The forearm of a rented grinding robot has an open cheek on each side: one holds a belt drive, the other a coil of cables. Each needs a lid that survives knocks.

From the wrist's bend axis, x toward the elbow, and outward from the cheek's rim:
- Rim: outline of two 75 mm arcs about x = 0 and x = 170; 13 mm wide.
- M5 threads at (-68, 0), (238, 0), (24, ±68) and (146, ±68).
- A seal, 1 mm when squeezed.
- Belt side: pulleys of Ø44 at x = 0 and 202.5, to 22.9 mm out with their screws; a fixed hexagon near (101, 23), to 24.7 mm out.
- Cable side: plugs to 20.2 mm out.
- Moving parts need 3 mm of air.
- Abrasive dust, splashes, -20 to 80 °C.
- 400 a year, counting both sides.

Screws and rim are symmetrical about the long axis, so one pattern can serve both cheeks if its pocket clears both contents. At 400 a year a sand casting in A356 pays, and its 4 mm walls take knocks that would dent thin sheet.

The lid is 320 × 150 and ends 31 mm from the rim. A 9 mm flange carries the screws, whose heads are sunk flush where nothing can catch them. Inside it the body steps in by 12.5 mm. That step is about as large as the rear pulley allows: the pocket's wall passes it by 3.5 mm.

The pocket's floor lies 27 mm out, 2.3 mm above the hexagon, which doesn't turn in use. The sides have 1.1° of draft, and only the rim is faced.

The model, in build123d:

```python
"""Side cover, in its place on the belt side.

x runs from the wrist's bend axis toward the elbow, and y along that axis from the forearm's middle.
The cheek's rim lies at y = -98, and outward is -y; the brief's second coordinate is z.
"""

import math
from functools import cache
from typing import NamedTuple
from build123d import *

STOCK = 3  # machining allowance on castings
DRAFT_ANGLE = 1.1
DRAFT = math.tan(math.radians(DRAFT_ANGLE))
GASKET = 1
PITCH = {3: 0.5, 4: 0.7, 5: 0.8, 6: 1, 8: 1.25, 10: 1.5, 12: 1.75}
TAP_DRILL = {3: 2.5, 4: 3.3, 5: 4.2, 6: 5, 8: 6.8, 10: 8.5, 12: 10.2}
CLEARANCE = {3: 3.4, 4: 4.5, 5: 5.5, 6: 6.6, 8: 9, 10: 11, 12: 13.5}
COUNTERBORE = {3: 6.5, 4: 8, 5: 9.5, 6: 11, 8: 15, 10: 18, 12: 20}
CAP_HEAD = {3: (5.5, 2.5), 4: (7, 3), 5: (8.5, 4), 6: (10, 5), 8: (13, 6), 10: (16, 8), 12: (18, 10)}  # ISO 4762: head, key
BUTTON_HEAD = {3: (5.7, 1.65, 2), 4: (7.6, 2.2, 2.5), 5: (9.5, 2.75, 3)}  # ISO 7380: head, height, key
DRILL_POINT = 140


def spot(axis, level, at=(0, 0)):
    return Vector(*at[:"XYZ".index(axis[-1])], level, *at["XYZ".index(axis[-1]):])


def sense(up):
    return -1 if up[0] == "-" else 1


def opposite(up):
    return "+-"[up[0] == "+"] + up[1]


def facing(up, level, at=(0, 0)):
    """The plane on a face that looks toward up."""
    return Plane(spot(up, level, at), x_dir=spot(up, 0, (1, 0)), z_dir=spot(up, sense(up)))


def across(axis, level):
    """The sketch plane across an axis."""
    return {"X": Plane.YZ.offset(level), "Y": Plane.XZ.offset(-level), "Z": Plane.XY.offset(level)}[axis[-1]]


def polar(radius, angle, at=(0, 0)):
    return at[0] + radius * math.cos(math.radians(angle)), at[1] + radius * math.sin(math.radians(angle))


def grid(xs, ys):
    return [(x, y) for x in xs for y in ys]


def turned_to(points, angle, at=(0, 0)):
    """Points or circles swung about the origin, and then moved."""
    return [(*polar(p[1], angle + 90, polar(p[0], angle, at)), *p[2:]) for p in points]


def wrap(circles):
    """The face inside the common tangents of circles (x, y, r), anticlockwise; a negative r is a hollow."""
    if len(circles) == 1:
        return Face(Wire.make_circle(circles[0][2], Plane((*circles[0][:2], 0))))
    pairs = list(zip(circles, circles[1:] + circles[:1]))
    normals = [math.degrees(math.atan2(b[1] - a[1], b[0] - a[0]) - math.acos((a[2] - b[2]) / math.dist(a[:2], b[:2]))) for a, b in pairs]
    outline = []
    for (a, b), before, after in zip(pairs, normals[-1:] + normals, normals):
        swing = (after - before) % 360 - 360 * (a[2] < 0)
        outline.append(Edge.make_three_point_arc(*(polar(a[2], before + swing * k, a) for k in (0, 0.5, 1))))
        outline.append(Edge.make_line(polar(a[2], after, a), polar(b[2], after, b)))
    return Face(Wire(outline))


def inset(circles, by):
    return [(x, y, r - by) for x, y, r in circles]


def tiers(axis, sections, ruled=True):
    """A loft through (level, circles)."""
    return Solid.make_loft([across(axis, level) * wrap(circles).outer_wire() for level, circles in sections], ruled)


def prism(axis, circles, start, end):
    return Solid.extrude(across(axis, start) * wrap(circles), spot(axis, end - start))


def drafted(axis, circles, *levels, parting=0):
    """An outline that narrows away from the parting, where it has its size."""
    return tiers(axis, [(level, inset(circles, abs(level - parting) * DRAFT)) for level in levels])


def broken(section):
    """The corners (diameter, level) of a turned section, with the chamfer that a third number asks for."""
    points = []
    for before, here, after in zip(section[-1:] + section, section, section[1:] + section[:1]):
        at = Vector(here[0] / 2, here[1])
        ends = [at + (Vector(p[0] / 2, p[1]) - at).normalized() * here[2] for p in (before, after)] if len(here) > 2 else [at]
        points += [(2 * p.X, p.Y) for p in ends]
    return points


def revolved(axis, section, at=(0, 0)):
    outline = Wire.make_polygon([spot(axis, level, (at[0] + d / 2, at[1])) for d, level in broken(section)])
    return Solid.revolve(Face(outline), 360, Axis(spot(axis, 0, at), spot(axis, 1)))


def at_level(shape, axis, level):
    """The edges that lie in one plane across an axis."""
    return [e for e in shape.edges() if all(abs((e @ t).dot(spot(axis, 1)) - level) < 1e-3 for t in (0, 0.4, 1))]


def eased(solid, axis, radius, *levels):
    """The solid with its edges at these levels rounded."""
    return solid.fillet(radius, [e for level in levels for e in at_level(solid, axis, level)])


def cut(*solids):
    add(list(solids), mode=Mode.SUBTRACT)


def blend(solid, radius):
    """Adds a solid, with a fillet where it meets the rest."""
    add(solid)
    fillet(edges(Select.NEW), radius)


def machine(features):
    for feature in features:
        cut(*feature.solids())


class Facing(NamedTuple):
    """The stock inside an outline is faced off down to a level."""
    name: str
    up: str
    level: float
    outline: list
    rim: bool = True  # metal stands only along the outline

    def solids(self):
        return [prism(self.up, inset(self.outline, -STOCK), self.level, self.level + sense(self.up) * (STOCK + 1))]


class Holes(NamedTuple):
    """Holes at points: drilled, reamed, tapped (d is the thread) or flat-bottomed."""
    name: str
    up: str
    level: float
    points: list
    d: float
    depth: float
    kind: str = "drill"
    over: float = 0  # metal that may stand above the level

    def pilot(self):
        """Diameter and full depth of the drilled hole."""
        return {"tap": lambda: (TAP_DRILL[self.d], self.depth + 2 * PITCH[self.d]),
                "ream": lambda: (self.d - 0.2, self.depth + 2)}.get(self.kind, lambda: (self.d, self.depth))()

    def solids(self):
        d, deep = self.pilot()
        point = 0 if self.kind == "flat" else d / 2 / math.tan(math.radians(DRILL_POINT / 2))
        section = [(0, self.over), (self.d, self.over), (self.d, -self.depth), *[(d, -self.depth), (d, -deep)] * (d != self.d), (0, -deep - point)]
        return [facing(self.up, self.level, p).location * revolved("Z", section) for p in self.points]

    def threads(self):
        return [{"male": False, "d": self.d, "pitch": PITCH[self.d], "from": tuple(spot(self.up, self.level, p)),
                 "to": tuple(spot(self.up, self.level - sense(self.up) * self.depth, p))} for p in self.points]


class Screws(NamedTuple):
    """A set of screws whose heads bear at a level, and which pass through grip before their thread starts."""
    name: str
    m: int
    length: float
    up: str
    level: float
    points: list
    grip: float
    standard: str = "ISO4762"

    def below(self, depth):
        return self.level - sense(self.up) * depth

    def moved(self, angle=0, at=(0, 0)):
        return self._replace(points=turned_to(self.points, angle, at))

    def clear(self, over=0):
        return Holes(self.name, self.up, self.level, self.points, CLEARANCE[self.m], self.grip + 0.5, over=over)

    def clear_from_behind(self, depth=None):
        return Holes(self.name, opposite(self.up), self.below(self.grip), self.points, CLEARANCE[self.m], depth or self.grip + 0.5, over=0.5)

    def sunk(self, depth):
        return Holes(self.name + " heads", self.up, self.below(-depth), self.points, COUNTERBORE[self.m], depth, "flat", 0.5)

    def tapped(self, through=0):
        depth = through + 2 * PITCH[self.m] if through else math.ceil(self.length - self.grip + 1.5 * PITCH[self.m])
        return Holes(self.name, self.up, self.below(self.grip), self.points, self.m, depth, "tap")

    def copies(self, *frames):
        screw = make_screw(self.standard, self.m, self.length)
        return [frame * facing(self.up, self.level, p).location * screw for frame in frames for p in self.points]


LID_WALL = 4
CHEEK = [(0, 0, 75), (170, 0, 75)]
CHEEK_FACE = 98
SIDE_COVER_RIM, SIDE_COVER_FACE, SIDE_COVER_STEP = 9, 129, 12.5  # its cored pocket stands 3.5 or more off the belt drive's moving parts
SIDE_SCREW_POINTS = [(-68, 0), (238, 0), *grid((24, 146), (-68, 68))]
SIDE_SCREWS = Screws("Side cover screw", 5, 16, "-Y", -CHEEK_FACE - 5, SIDE_SCREW_POINTS, 5)
SIDE_RIM = -CHEEK_FACE - GASKET


@cache
def side_cover_outside():
    step = SIDE_RIM - SIDE_COVER_RIM
    with BuildPart() as body:
        add(eased(drafted("Y", CHEEK, SIDE_RIM + STOCK, step, parting=SIDE_RIM + STOCK), "Y", 1.5, step))
        blend(eased(drafted("Y", inset(CHEEK, SIDE_COVER_STEP), step + 1, -SIDE_COVER_FACE, parting=step + 1), "Y", 7, -SIDE_COVER_FACE), 2)
    return body.part


@cache
def side_cover_room():
    floor = LID_WALL - SIDE_COVER_FACE
    return eased(drafted("Y", inset(CHEEK, SIDE_COVER_STEP + LID_WALL), SIDE_RIM + STOCK + 1, floor, parting=SIDE_RIM + STOCK + 1), "Y", 3, floor)


SIDE_COVER_CUTS = [Facing("Rim", "+Y", SIDE_RIM, CHEEK), SIDE_SCREWS.clear_from_behind(), SIDE_SCREWS.sunk(7)]


@cache
def make_screw(standard, m, length):
    shank = [(0, -length), (m, -length, min(0.12 * m, 0.6)), (m, 0)]
    with BuildPart() as screw:
        if standard == "ISO4762":
            (head, key), height = CAP_HEAD[m], m
            add(revolved("Z", [*shank, (head, 0), (head, height, 0.1 * m), (0, height)]))
        else:
            head, height, key = BUTTON_HEAD[m]
            add(revolved("Z", [*shank, (head, 0), (head, 0.15 * height), (0.91 * head, 0.4 * height), (0.41 * head, height), (0, height)]))
        with BuildSketch(Plane.XY.offset(height)):
            RegularPolygon(key / 2, 6, major_radius=False)
        extrude(amount=-0.55 * height, mode=Mode.SUBTRACT)
    return screw.part


outside = side_cover_outside()
room = side_cover_room()
cuts = SIDE_COVER_CUTS

with BuildPart() as part:
    add(outside)
    cut(room)
    machine(cuts)

result = part.part
```
